A cover between a robot's drive bay and its left wheel, also closing the step behind the wheel.

Coordinates: x from the robot's middle, y backward from its centre, z from the floor.
- Lies on an upright plate at x = 126, from y = -298 to -43, with M4 threads at (y, z) = (-291, 230), (-291, 173), (-285, 115), (-285, 62).
- Lies on a bulkhead at y = -43, with M4 threads at x = 180, z = 70 and 140.
- A bearing flange of 70 diameter pokes through at y = -168, z = 107.5. The panel is fitted over it before the wheel, and over the wheel's hub, 68 across, which stays on the axle.
- The tyre turns about that same line: radius 107.5, inner face at x = 135.
- Neighbours: a front cover over the edge at y = -298, a side cover from x = 190, which runs backward from y = -45, a deck at z = 246. The robot's underside is at z = 43.
- Carries no weight; takes scuffs and wheel dust. 30 a year.

One sheet with one bend covers both faces, so there is no seam where the wheel throws dirt. I cut it from 2 mm 5052, fold it with an inside radius of 2 and paint it.

The long face lies at x = 128 outside and leaves 7 mm to the tyre. M4 button heads stand 2.2 high, so 4.8 remains beside them. The four screws in this face also lie outside the tyre's circle.

The hole for the bearing flange is 72, one millimetre clear all round. The panel goes on and comes off without touching the axle's bearings, once the wheel and the side cover are off. That cover stands in front of the rear wing's edge.

The rear wing runs out to x = 189.5, and the top edge ends at 245.5. Each leaves a 0.5 seam to its neighbour, which takes up paint and bending error. The lower edge comes down to 43 and hides the floor plate's edge.

The part in CadQuery (millimetres):

```python
"""Left side panel. x and y are the robot's; z = 0 is the panel's lower edge, 43 over the floor."""

import cadquery as cq

WIDTH = 380
LENGTH = 600
SHEET, BEND = 2, 2  # every panel, and its inside radius
FRAME = 12  # thickness of the deck's frame, under its sheet
Z_UNDER = 43
Z_DECK = 260
Z_LOWER_FRAME = Z_DECK - SHEET - FRAME
SIDE, END = WIDTH / 2, LENGTH / 2
SEAM = 0.5  # between panels, and wherever a cut edge must stay clear
NOSE = 128
BAY_FRONT = -45
PANEL_H = Z_LOWER_FRAME - Z_UNDER
NOSE_SCREWS = [(-291, 230), (-291, 173), (-285, 115), (-285, 62)]  # y, z
STEP_SCREWS_Z = (70, 140)
PROFILE = 20
POST_X = SIDE - PROFILE / 2
AXLE_Y = -168
TYRE_R = 107.5
HOUSING_FLANGE_D = 70
CLEAR = {3: 3.4, 4: 4.5, 5: 5.5, 6: 6.6}

panel = (
    cq.Workplane("XY")
    .moveTo(NOSE, SHEET - END)
    .lineTo(NOSE, BAY_FRONT - BEND)
    .tangentArcPoint((BEND, BEND))
    .lineTo(SIDE - SEAM, BAY_FRONT)
    .lineTo(SIDE - SEAM, BAY_FRONT + SHEET)
    .lineTo(NOSE + BEND, BAY_FRONT + SHEET)
    .tangentArcPoint((-BEND - SHEET, -BEND - SHEET))
    .lineTo(NOSE - SHEET, SHEET - END)
    .close()
    .extrude(PANEL_H - SEAM)
)

side = cq.Workplane("YZ", origin=(NOSE, 0, 0))
nose_screws = (
    side.pushPoints([(y, z - Z_UNDER) for y, z in NOSE_SCREWS])
    .circle(CLEAR[4] / 2)
    .extrude(-SHEET)
)
housing = (
    side.pushPoints([(AXLE_Y, TYRE_R - Z_UNDER)])
    .circle((HOUSING_FLANGE_D + 2) / 2)
    .extrude(-SHEET)
)
step_screws = (
    cq.Workplane("XZ", origin=(0, BAY_FRONT, 0))
    .pushPoints([(POST_X, z - Z_UNDER) for z in STEP_SCREWS_Z])
    .circle(CLEAR[4] / 2)
    .extrude(-SHEET)
)

result = panel.cut(nose_screws).cut(housing).cut(step_screws)
```
